In an RJ45 port, this spring carries signal 1 from the plug's blade to the circuit board. Sizes are in mm: x from the port's middle, y forward from the jack's pegs, z from 0.4 above a 1.6 thick board. The blade is at x 3.57; its edge, near y 2.6, stands between z 9.4 and 9.7, and forward of y 5 the plug's body rises to z 10.2. A carrier grips the spring at z 11.65, from y -5.7 to -3.5. Its free end rests in a slot 0.61 wide with its floor at z 7.2, y -2.9 to -2. The front may reach y 7.95. The tail passes a 0.62 guide hole and a 0.9 board hole at x 4.445, y -6.35, and must show at least 1 below the board. Press the blade with 1 N or more, carry 1.5 A, and stay under 30 milliohms. Neighbours sit at 1.02 pitch and need 0.4 of clearance. Two million are needed a year.

Round phosphor bronze wire can be spring, conductor and solder tail in one, with no joint between. At 0.5 thick it passes the guide hole and leaves 0.52 to its neighbour. From blade to tail it is about 35 long: 35 x 0.000115 / 0.196 = 21 milliohms. Wire of 0.4 would give 32.

It is bent on a forming machine, then plated with nickel and a gold flash. From the grip it runs forward, turns back through a nose of 0.6 centre radius at y = 7.5, and, at rest in its slot, slopes down at 20° to its tip at y = -3. The plug therefore slides along the beam and never meets the free end.

At rest, the first 1.3 or so behind the nose is level. A straight slope from the nose would sit about 0.6 lower at y = 5 and foul the plug's body. The model shows the spring free, as it is formed, with its tip 0.7 lower than at rest in its slot. Made to its shape at rest, it would miss the 1 N: the lowest blade lifts it only 0.2, and at about 2 N/mm that gives 0.4 N. The nose is therefore bent through 176° instead of 180°, so that the free beam slopes at 24° and the slot holds it up at 20°. This adds 0.3 at the blade. I then estimate 1.0 N on the lowest blade, so moulding error can leave it just short. The tail ends 1.7 below the board.

The model, in OpenSCAD:

```openscad
// Contact 1, free, as it is formed. At rest in its slot, its beam slopes 4 degrees less.

$fn = 96;

BEAM_PITCH = 1.02;
TAIL_STEP = 1.27;
ROWS_Y = [-8.89, -6.35];
TAIL_Z = -3.7;
WIRE = 0.5;
WIRE_R = 0.6;
NOSE_Y = 6.9;
LEG_Z = 11.65;
KNEE_Z = 3;
BEAM_Z = LEG_Z - 2 * WIRE_R;
BOW_Y = 5.3;
BOW_R = 1.5;
BEAM_ANGLE = 20;  // mated, it stays within the 13 to 24 degrees of FCC part 68 F
TIP_Y = -3;
PRELOAD = 4;  // degrees by which the free beam slopes more than at rest in its slot
TIP_Z = BEAM_Z - (BOW_Y - TIP_Y) * tan(BEAM_ANGLE);

function beam_x(way) = (4.5 - way) * BEAM_PITCH;

function tail_xy(way) = [(4.5 - way) * TAIL_STEP, ROWS_Y[way % 2]];

function unit(v) = v / norm(v);

function turn_x(v, angle) = [
    v[0],
    v[1] * cos(angle) - v[2] * sin(angle),
    v[1] * sin(angle) + v[2] * cos(angle)
];

function arc_steps(angle) = ceil(angle * $fn / 360);

// Polyline in space with its inner corners rounded, as a list of [point, direction].
function fillet_polyline(points, radius) =
    let (last = len(points) - 1)
    [
        [points[0], unit(points[1] - points[0])],
        for (i = [1 : last - 1])
            let (
                way_in = unit(points[i] - points[i - 1]),
                way_out = unit(points[i + 1] - points[i]),
                angle = acos(way_in * way_out),
                setback = radius * tan(angle / 2),
                arc_start = points[i] - way_in * setback,
                inward = unit(way_out - way_in * cos(angle)),
                steps = arc_steps(angle)
            )
            for (k = [0 : steps])
                let (a = angle * k / steps)
                [
                    arc_start + radius * (way_in * sin(a) + inward * (1 - cos(a))),
                    way_in * cos(a) + inward * sin(a)
                ],
        [points[last], unit(points[last] - points[last - 1])]
    ];

// Centre line of a wire: bowed beam, nose, leg along the roof, slanting drop and tail.
function contact_path(way) =
    let (
        x = beam_x(way),
        tail_x = tail_xy(way)[0],
        tail_y = tail_xy(way)[1],
        root = [x, NOSE_Y, BEAM_Z],
        leg = [x, NOSE_Y, LEG_Z],
        pivot = [x, NOSE_Y, LEG_Z - WIRE_R],  // the nose's centre, about which the free beam is turned down
        beam = fillet_polyline([[x, TIP_Y, TIP_Z], [x, BOW_Y, BEAM_Z], root], BOW_R),
        nose_angle = 180 - PRELOAD,
        nose_steps = arc_steps(nose_angle),
        tail = fillet_polyline(
            [leg, [x, tail_y, LEG_Z], [tail_x, tail_y, KNEE_Z], [tail_x, tail_y, TAIL_Z]], WIRE_R
        )
    )
    [
        for (p = beam) [pivot + turn_x(p[0] - pivot, PRELOAD), turn_x(p[1], PRELOAD)],
        // the beam and the leg hold the two ends of the nose
        for (k = [1 : nose_steps - 1])
            let (a = PRELOAD + nose_angle * k / nose_steps)
            [pivot + WIRE_R * [0, sin(a), -cos(a)], [0, cos(a), sin(a)]],
        for (p = tail) p
    ];

// Round wire along a path of [point, direction] that nowhere runs along x.
module sweep_wire(path, diameter) {
    n = $fn;
    rings = len(path);
    points = [
        for (p = path)
            let (
                u = unit([1, 0, 0] - p[1][0] * p[1]),
                v = cross(p[1], u)
            )
            for (j = [0 : n - 1])
                p[0] + diameter / 2 * (u * cos(360 * j / n) + v * sin(360 * j / n))
    ];
    faces = [
        [for (j = [0 : n - 1]) j],
        for (i = [0 : rings - 2], j = [0 : n - 1])
            let (
                a = i * n + j,
                b = i * n + (j + 1) % n
            )
            each [[a, a + n, b + n], [a, b + n, b]],
        [for (j = [0 : n - 1]) rings * n - 1 - j]
    ];
    polyhedron(points = points, faces = faces, convexity = 6);
}

module make_contact(way) {
    sweep_wire(contact_path(way), WIRE);
}

make_contact(1);
```
